A spring brake stops a swivel by pressing on a disc, and this part hangs the brake's cylinder beside the swivel housing. Sizes count from the swivel axis and from the underside of the housing's flange. The housing body is 90 mm across. Two M8 screws come down through the flange at x = ±27, y = −57 mm and reach 16 mm below it. The cylinder's mounting face lies 50 mm down, centred at y = −87 mm, with four M6 screws on a 56.5 mm square coming up from below. A spring pot 38 mm across rises 35 mm from that face. The brake pushes up with 2.2 kN, and its lining drags sideways with 860 N, 91 mm below the mounting face. Quantity: 40 a year.

The pot stands where a solid bracket would be, so the bracket becomes a block with a window, open at the front. At 40 a year I mill it from 6061-T6 in two set-ups.

The window is 44 mm wide and 40 mm high. It clears the pot by 3 mm at each side and 5 mm above, and leaves a 10 mm roof and two 14 mm legs. The M6 threads run up the legs, 17 mm deep. The M8 threads come down 18 mm almost in line with the rear pair, and the drilled holes end about 4.7 mm apart. The window's inner corners have a 6.5 mm radius, which keeps about 2 mm of metal beside the M8 threads. A hollow of 45 mm radius seats the block against the housing, so the drag can't twist it round its two screws.

The part in CadQuery (millimetres):

```python
"""Brake bracket."""

from math import radians, tan
import cadquery as cq

PITCH = {6: 1, 8: 1.25}
TAP_DRILL = {6: 5, 8: 6.8}
HOUSING_D = 90
BRAKE_Y = -87
BRAKE_SCREWS = 56.5
BRAKE_THREAD = 17
BRACKET_W, BRACKET_H, BRACKET_FRONT, BRACKET_BACK = 72, 50, -122, -36
WINDOW_W, WINDOW_H, WINDOW_BACK, WINDOW_R = 44, 40, -56, 6.5
BRACKET_SCREWS = ((-27, -57), (27, -57))
BRACKET_THREAD = 18


def tapped(size, depth):
    """A blind thread, drilled three pitches deeper, that ends in the drill's point."""
    r = TAP_DRILL[size] / 2
    drilled = depth + 3 * PITCH[size]
    return (
        cq.Workplane("XZ")
        .polyline([
            (0, 0),
            (size / 2, 0),
            (size / 2, depth),
            (r, depth),
            (r, drilled),
            (0, drilled + r / tan(radians(59))),
        ])
        .close()
        .revolve(360, (0, 0), (0, 1))
    )


def make_brake_bracket():
    """Sits in the corner under the housing's flange, round the spring pot of the brake; z = 0 is the cylinder's mounting face, 50 below the flange."""
    bracket = (
        cq.Workplane("XY", origin=(0, BRACKET_FRONT, 0))
        .box(BRACKET_W, BRACKET_BACK - BRACKET_FRONT, BRACKET_H, centered=(True, False, False))
        .edges("|Z")
        .fillet(3)
    )
    housing = cq.Workplane("XY").circle(HOUSING_D / 2).extrude(BRACKET_H)
    window = (
        cq.Workplane("XY", origin=(0, BRACKET_FRONT, 0))
        .box(WINDOW_W, WINDOW_BACK - BRACKET_FRONT, WINDOW_H, centered=(True, False, False))
        .edges("|Z and >Y")
        .fillet(WINDOW_R)
    )
    bracket = bracket.cut(housing).cut(window)

    brake_screw = tapped(6, BRAKE_THREAD)
    for x, y in grid(BRAKE_SCREWS, BRAKE_SCREWS):
        bracket = bracket.cut(brake_screw.translate((x, BRAKE_Y + y, 0)))

    bracket_screw = tapped(8, BRACKET_THREAD).rotate((0, 0, 0), (1, 0, 0), 180)
    for x, y in BRACKET_SCREWS:
        bracket = bracket.cut(bracket_screw.translate((x, y, BRACKET_H)))
    return bracket


def grid(dx, dy):
    return [(i * dx / 2, j * dy / 2) for i in (-1, 1) for j in (-1, 1)]


result = make_brake_bracket()
```
